Behind our wash cabinet a shallow sheet-metal box, 544 wide, sticks out 365 mm from the rear wall and carries the basket's drive. Box and drive weigh about 38 kg, centred 130 mm out, and a fitter may lean on the outer edge with 500 N. The wall is only 1.5 mm stainless and the box 2 mm, so the box needs propping from below on both sides.

Its flat underside is 80 mm above a horizontal weld seam in the wall; keep off that seam. Wall and underside are square to each other, and welded together along their corner. The place is warm and damp, and wall and box are left unpainted. We need 80 a year, two for each cabinet.

Two thin webs under the box, one near each side, turn its tipping load into a push and pull spread down the wall. Each is a tapered plate, laser-cut from 3 mm stainless 304, which welds to both sheets and needs no paint.

At the wall it reaches 76 mm down and so ends 4 mm above the seam. Along the box it runs 240 mm, about two thirds of the way out, and tapers to 10 mm, because the bending fades toward the free end, where the box's own sides can take it.

Box and drive load the two webs with 373 N × 0.13 m = 48 N·m, or 24 N·m each. The fitter adds 500 N × 0.365 m = 183 N·m, and if he leans at one corner, one web takes nearly all of it: 207 N·m. At the root, where the cut inner corner leaves 68 mm on the wall, 3 × 68²/6 = 2,310 mm³ gives 90 MPa, under half of what 304 yields at. The lower corner is cut 20 mm wide instead of to a point, so the weld has metal to end on.

The inner corner is cut off by 8 mm at 45 degrees. Left square, it would sit on the weld between box and wall and hold the web off both sheets. The cut raises the stress at the root from 72 MPa to the 90 above, which the web still stands.

This proves the web, not the wall. If the web carried the load alone, its lower half would push on the bare 1.5 mm sheet with over 4.5 kN (1.5 × 207 N·m / 0.068 m). The box's sides take a share, but how much is open. So load a corner of the first box with 500 N, and if the wall keeps a dent, stiffen it at the webs before more are built.

The model, in FreeCAD:

```python
"""Wheel box gusset."""

import FreeCAD as App
import Part
from FreeCAD import Vector

SILL_Z = 648
WHEEL_BOX_Z = (728, 794)
CORNER_CUT = 8  # clears the weld between box and wall

drop = WHEEL_BOX_Z[0] - SILL_Z - 4
points = [(CORNER_CUT, 0), (0, -CORNER_CUT), (0, -drop), (20, -drop), (240, -10), (240, 0)]
outline = Part.makePolygon([Vector(x, -1.5, z) for x, z in points + points[:1]])
gusset = Part.Face(outline).extrude(Vector(0, 3, 0))

result = gusset
Part.show(result)
```
